Every wheel on the pipe robot needs a hub between its 4 mm shaft and its plastic body. That makes eight per robot, 240 a year.

Take z = 0 at the wheel's inner face, pointing outward. The shaft has a flat 0.5 mm deep from z = 0.5 to 5.5. Inboard sits a ball bearing whose outer face is at z = −0.8: its inner ring is 5.2 mm across, and the flange round it stands still. The hub has to hold the shaft axially against that inner ring.

The wheel body has a 13.2 mm seat, 6 mm deep, and four 2.4 mm holes on a 9 mm circle, through which M2 x 8 screws come from outside after 3 mm of plastic. Peak torque is 0.25 N m. The bench has hex keys, and wheels will come off often.

Wheels are removed often, so the threads belong in metal. The hub is aluminium 6061-T6, turned from bar, and stays on the shaft while the wheel comes off with four screws.

The body is 13 mm across and 6 mm long, and fills the wheel's seat with 0.2 mm of play. Four M2 threads run right through, so the screws engage over 5 mm. A nose 5.1 mm across and 0.8 mm long touches only the bearing's inner ring and stays clear of the standing flange.

An M2.5 set screw at mid-length bears on the shaft's flat and carries the torque. It lies midway between two of the M2 holes, which leaves 0.9 mm of metal on either side. Nose, rim and bore are cut in one chucking, so they run true to each other; the wheel's face and the threads follow.

The model, in CadQuery:

```python
"""Wheel hub. Its nose bears on the bearing's inner ring."""

import cadquery as cq

LEAD_IN = 0.4
AXLE_D = 4
HUB_CIRCLE = 9
HUB_D, HUB_L, HUB_NOSE = 13, 6, (5.1, 0.8)

r = HUB_D / 2
hub = (
    cq.Workplane("XY")
    .circle(r)
    .extrude(HUB_L)
    .faces(">Z")
    .edges()
    .chamfer(LEAD_IN)
    .faces("<Z")
    .workplane()
    .circle(HUB_NOSE[0] / 2)
    .extrude(HUB_NOSE[1])
    .faces("<Z")
    .workplane()
    .hole(AXLE_D)
    .faces("<Z")
    .edges(cq.selectors.RadiusNthSelector(0))
    .chamfer(0.2)
    .faces(">Z")
    .workplane()
    .polarArray(HUB_CIRCLE / 2, 45, 360, 4)
    .hole(2)  # M2
)

# A hole from +x to the axis
cross_hole = cq.Workplane("YZ", origin=(0, 0, HUB_L / 2)).circle(2.5 / 2).extrude(r)  # M2.5

result = hub.cut(cross_hole)
```
